One of three servo rods on a drone's swashplate has a second task: it must keep the plate from being dragged round. So its upper end hinges on the servo's horn and can't swivel. Design that hinged end.

- Pivot: a bought shoulder screw in the horn, 4 mm in diameter and 5 mm long under a 6 mm head that is 2.2 mm high. A bought PTFE-lined bush, 4 × 5.5 × 4 mm, is available.
- The rod's line lies 4.5 mm off the horn's face and crosses the pivot's axis. At its lower end a ball link sits 42 mm from the pivot, with its end face 13 mm short of the ball.
- The rod between is M3.
- It dips into a slot 13 mm wide and 18 mm long, with round ends. The slot's width runs along the pivot's axis and is centred on the rod's line. Along the slot, the line comes up to 2.3 mm from the middle as horn and swashplate move.
- Load: 156 N along the rod, and a few newtons sideways.
- Five a year.

The rod, 3 mm thick, would run into the screw's head, so the arm is stepped. Round the pivot it is an eye 4.8 mm thick, which sits on the 5 mm shoulder with 0.2 mm of play. From 5 mm outward it thickens to 7.9 mm, so that the M3 thread lies centred on the rod's line. The recess between leaves room for the screw's head.

The eye is reamed to 5.5 mm for a PTFE-lined bush, which holds the arm square to the horn and so stops the swashplate from turning.

Beside the bush, 1.25 mm of metal remains on each side, 12 mm² in all. A pull of 156 N gives 13 MPa, and its 2 mm offset from the eye's middle adds about 32. That is small for 7075-T6, milled from block in two set-ups.

The arm reaches 18 mm from the pivot, takes 9 mm of thread, and is 8 mm wide. It passes the slot's straight sides with about 2 mm to spare, but its corner comes within about 0.7 mm of the slot's round end.

The model, in CadQuery:

```python
"""Swash arm. Hinged on one servo's horn, it keeps the swashplate from turning; its rod screws in along x. The pivot's axis is z, the rod's line is at z = 0 and the horn's face at z = 4.5."""

import cadquery as cq

PITCH = {2.5: 0.45, 3: 0.5, 4: 0.7, 5: 0.8, 6: 1, 8: 1.25}
BALL_SEAT = 4.5
LEVER_THICK = 4.8
LEVER_BUSH = 5.5
SWASH_ARM = 18


def block(x, y, z):
    """A box between two values of x, of y and of z."""
    return cq.Workplane("XY", origin=(min(x), min(y), min(z))).box(
        abs(x[1] - x[0]), abs(y[1] - y[0]), abs(z[1] - z[0]), centered=False
    )


def tap(d, depth):
    """Blind threads; the tap drill goes three pitches further."""
    end = cq.Workplane("YZ", origin=(SWASH_ARM, 0, 0))
    thread = end.circle(d / 2).extrude(-depth)
    drill = end.circle((d - PITCH[d]) / 2).extrude(-(depth + 3 * PITCH[d]))
    return thread.union(drill)


piece = (
    block((-4, SWASH_ARM), (-4, 4), (-3.5, BALL_SEAT - 0.1))
    .edges("|Z and <X").fillet(3.9)
    .edges("|Z and >X").fillet(1)
    .cut(block((-5, 5), (-5, 5), (-4, BALL_SEAT - 0.1 - LEVER_THICK)))
    .cut(cq.Workplane("XY", origin=(0, 0, -4)).circle(LEVER_BUSH / 2).extrude(10))
    .cut(tap(3, 9))
)

result = piece
```
